Needed 3,000 times a year, this is the fixed internal gear of a planetary stage and also the middle of the gearbox's 80 mm barrel, 51 mm long between two aluminium end housings. Measured from its front end, three planets of 27 teeth, module 0.8 and 20° pressure angle, run between 21 and 36.2 mm on an 18 mm radius; each housing enters 14 mm with a 72 mm spigot that narrows to 70.4 mm and carries an O-ring from about 11 mm in, and has four radial M5 threads at quarter turns, 6.5 mm from the joint. At stall each planet presses with 370 N and the front joint passes 39 Nm; the gear must keep both housings in line, add no more than 0.015 mm to the tooth play, and hold grease against workshop dust.

Planets of 21.6 mm pitch diameter on an 18 mm radius need a 57.6 mm ring, which is 72 teeth. Cutting them straight into the barrel saves a liner and its fit, and leaves 10 mm of steel behind the roots.

The blank is turned from quenched and tempered 42CrMo4 tube and then broached. Nothing is quenched afterwards, so the teeth do not distort; the flanks see an estimated 400 MPa at stall. Each tooth gap is 0.015 mm wide of nominal.

A socket at each end is ground true to the teeth: 72 mm for the first 9.5 mm, where the spigot centres, then 70.5 mm from 11 mm on, where the O-ring seals. The sockets are 14.5 mm deep, so the teeth run from 14.5 to 36.5 mm and cover the planets' whole path.

Eight countersunk holes let the screw heads lie within the 4 mm socket wall. The outside is painted against rust.

The model, in CadQuery:

```python
"""Ring gear."""

import math
import cadquery as cq

SEAM = 0.3  # broken edge where two housings meet
LEAD_IN = 0.5
CLEAR = {2.5: 2.7, 3: 3.4, 4: 4.5, 5: 5.5, 6: 6.6}
QUARTERS = (0, 90, 180, 270)
BARREL_D = 80
RING_L = 51
SPIGOT_D = 72
SPIGOT_L = 14
SOCKET_L = SPIGOT_L + 0.5
REGISTER_L = 9.5
SEAL_BORE_D = 70.5
SEAL_BORE_FROM = 11
BARREL_SCREW_FROM_SEAM = 6.5
BARREL_SINK_D = 10.8
MODULE, PRESSURE_ANGLE = 0.8, 20
RING_TEETH = 72
BACKLASH = 0.015  # off each tooth, so that each gap is this much wider


def polar(radius, angle):
    return radius * math.cos(math.radians(angle)), radius * math.sin(math.radians(angle))


def broken(contour):
    """(diameter, z) corners of a turned contour; a third number chamfers that corner."""
    corners = []
    for k, (d, z, *chamfer) in enumerate(contour):
        if not chamfer:
            corners.append((d, z))
            continue
        for other in (contour[k - 1], contour[(k + 1) % len(contour)]):
            way = cq.Vector((other[0] - d) / 2, other[1] - z).normalized() * chamfer[0]
            corners.append((d + 2 * way.x, z + way.y))
    return corners


def placed(contour, start, way):
    """The contour laid from this z, running up (1) or down (-1)."""
    return [(d, start + way * z, *chamfer) for d, z, *chamfer in contour]


def section(*contour):
    """Half section of a round piece, for revolving about z."""
    return cq.Workplane("XZ").polyline([(d / 2, z) for d, z in broken(contour)]).close()


def radial(angle, radius):
    """A plane on the side of a round piece, facing outward, with its x along the piece."""
    return cq.Plane(origin=(*polar(radius, angle), 0), xDir=(0, 0, 1), normal=(*polar(1, angle), 0))


def flank(teeth, module, thinning, inner, outer, helix=0, steps=4):
    """(radius, angle from the tooth's middle) up one involute flank, between two heights in modules."""
    stretch = 1 / math.cos(math.radians(helix))
    pitch = module * stretch * teeth / 2
    pressure = math.atan(math.tan(math.radians(PRESSURE_ANGLE)) * stretch)
    base = pitch * math.cos(pressure)
    half = math.pi / (2 * teeth) - thinning / (2 * pitch) + math.tan(pressure) - pressure
    root, tip = pitch - inner * module, pitch + outer * module
    start = max(root, base)
    radii = [root] * (root < base) + [start + (tip - start) * k / steps for k in range(steps + 1)]
    rolls = [math.acos(min(base / r, 1)) for r in radii]
    return [(r, math.degrees(half - math.tan(a) + a)) for r, a in zip(radii, rolls)]


def ring_teeth():
    """Corners of the ring gear's toothed bore, with one gap centred on +x."""
    side = flank(RING_TEETH, MODULE, -BACKLASH, 0.9, 1.25, steps=6)
    outline = [(r, -a) for r, a in side] + side[::-1]
    return [polar(r, 360 / RING_TEETH * k + a) for k in range(RING_TEETH) for r, a in outline]


SOCKET = [(SPIGOT_D, 0, LEAD_IN), (SPIGOT_D, REGISTER_L), (SEAL_BORE_D, SEAL_BORE_FROM), (SEAL_BORE_D, SOCKET_L, LEAD_IN)]
RING_TIP_D = MODULE * (RING_TEETH - 1.8)
RING_SCREWS = (BARREL_SCREW_FROM_SEAM, RING_L - BARREL_SCREW_FROM_SEAM)

ring = section(
    (BARREL_D, 0, SEAM), (BARREL_D, RING_L, SEAM), *placed(SOCKET, RING_L, -1),
    (RING_TIP_D - 1, RING_L - SOCKET_L), (RING_TIP_D - 1, SOCKET_L), *SOCKET[::-1],
).revolve(360, (0, 0, 0), (0, 1, 0))

# the teeth are broached in tempered steel where a gear works shapes and nitrides them
ring = ring.cut(cq.Workplane("XY").polyline(ring_teeth()).close().extrude(RING_L))

for a in QUARTERS:
    ring = (
        ring.copyWorkplane(cq.Workplane(radial(a, BARREL_D / 2)))
        .pushPoints([(z, 0) for z in RING_SCREWS])
        .cskHole(CLEAR[5], BARREL_SINK_D, 90, depth=(BARREL_D - SPIGOT_D) / 2 + 1)
    )

result = ring
```
